The battery of a forearm prosthesis lies in a holder on the palm side, and this part closes it. A tight glove cuff is pulled over half of it every morning, from the hand's end.

Take the middle of the holder's flat rim as datum, x along the arm toward the hand. The rim is 83 x 41 mm with 9 mm corners. The pocket in it is 57.8 x 33.8 mm, its middle at x = -3. Two M2 x 8 countersunk screws, 90°, stand at x = -37 and 34 on the centre line. They go on through the 1.6 mm rim into threads 4 mm deep, and hold lid and holder together. A 2 mm foam pad will be glued to the underside, over the battery, and needs a flat face.

You may stand up to 4 mm above the rim. Sweat and rain reach it. 150 a year.

What matters here is the cuff: it must slide over without catching, and the lid must still be stiff across a pocket 34 mm wide. So the top is a shallow arch, 1 mm thick at the long edges and 2.9 mm along the middle. The underside is flat for the foam.

The arch runs only across the arm, though. Alone it would leave the end toward the hand, which the cuff meets first, a square step 2.9 mm high in the middle, and the cuff would catch on it. So the top slopes there from 2.9 mm at x = 37 to 1.2 mm at x = 40.5, and a steeper bevel takes it down to 0.5 mm at x = 41. The slope follows the end round its corners, where a straight one would leave up to 1.7 mm standing. The bevel runs on along both long edges. The countersink ends at x = 36.35, so it stays whole. The end toward the elbow stays square, as the cuff stops short of it.

The arch is thickest where the screws are. The countersinks are 4.7 mm wide and 1.15 mm deep, which leaves 1.75 mm of nylon under each head. The screws reach about 3.6 mm into their threads.

The outline is 82 x 39.8 mm with 8.5 mm corners, so it stays half a millimetre inside the rim all round and no edge overhangs. At 150 a year an injection mould wouldn't pay, so it is sintered in PA12.

CAD program (OpenSCAD, mm):

```openscad
// Battery lid.

$fn = 96;

eps = 0.01;

CLEAR = 2.4;  // hole for an M2 screw
BAY_LENGTH = 83;
BAY_WIDTH = 41;
BAY_CORNER = 9;
LID_EDGE = 1;
LID_CROWN = 1.9;
LID_SCREWS = [-37, 34];
LID_SINK = 2.35;  // radius of the countersink
LID_SLOPE = [[-0.5, -0.24], [0.5, 1.24], [6, 3.85]];  // bevel and slope, up which the cuff slides: so far in from the outline, and the height there

half = BAY_WIDTH / 2 - 0.5;
top = LID_EDGE + LID_CROWN;

module rounded(length, width, radius) {
    offset(r = radius)
        square([length - 2 * radius, width - 2 * radius], center = true);
}

// Cross-section: flat below, with a crowned top
module section() {
    crown_radius = (half * half + LID_CROWN * LID_CROWN) / (2 * LID_CROWN);
    sweep = asin(half / crown_radius);
    steps = 64;
    polygon(concat(
        [[-half, 0], [half, 0]],
        [for (i = [0 : steps])
            let (a = sweep * (1 - 2 * i / steps))
            [crown_radius * sin(a), top - crown_radius + crown_radius * cos(a)]]
    ));
}

module slope() {
    radius = BAY_CORNER - 0.5;
    // Drawn 20 mm longer toward the elbow, so that the end there stays square
    dx = (BAY_LENGTH + 19) / 2 - radius;
    dy = (BAY_WIDTH - 1.2) / 2 - radius;
    hull()
        for (sx = [-1, 1], sy = [-1, 1], i = [0 : len(LID_SLOPE) - 2]) {
            low = LID_SLOPE[i];
            high = LID_SLOPE[i + 1];
            translate([-10 + sx * dx, sy * dy, low[1]])
                cylinder(h = high[1] - low[1], r1 = radius - low[0], r2 = radius - high[0]);
        }
}

module screw_hole() {
    translate([0, 0, -eps])
        cylinder(h = top + 2 * eps, d = CLEAR);
    translate([0, 0, top - LID_SINK])
        cylinder(h = LID_SINK + eps, r1 = 0, r2 = LID_SINK + eps);
}

difference() {
    intersection() {
        rotate([90, 0, 90])
            linear_extrude(BAY_LENGTH, center = true)
                section();
        translate([0, 0, -1])
            linear_extrude(top + 2)
                rounded(BAY_LENGTH - 1, BAY_WIDTH - 1.2, BAY_CORNER - 0.5);
        slope();
    }
    for (x = LID_SCREWS)
        translate([x, 0, 0])
            screw_hole();
}
```
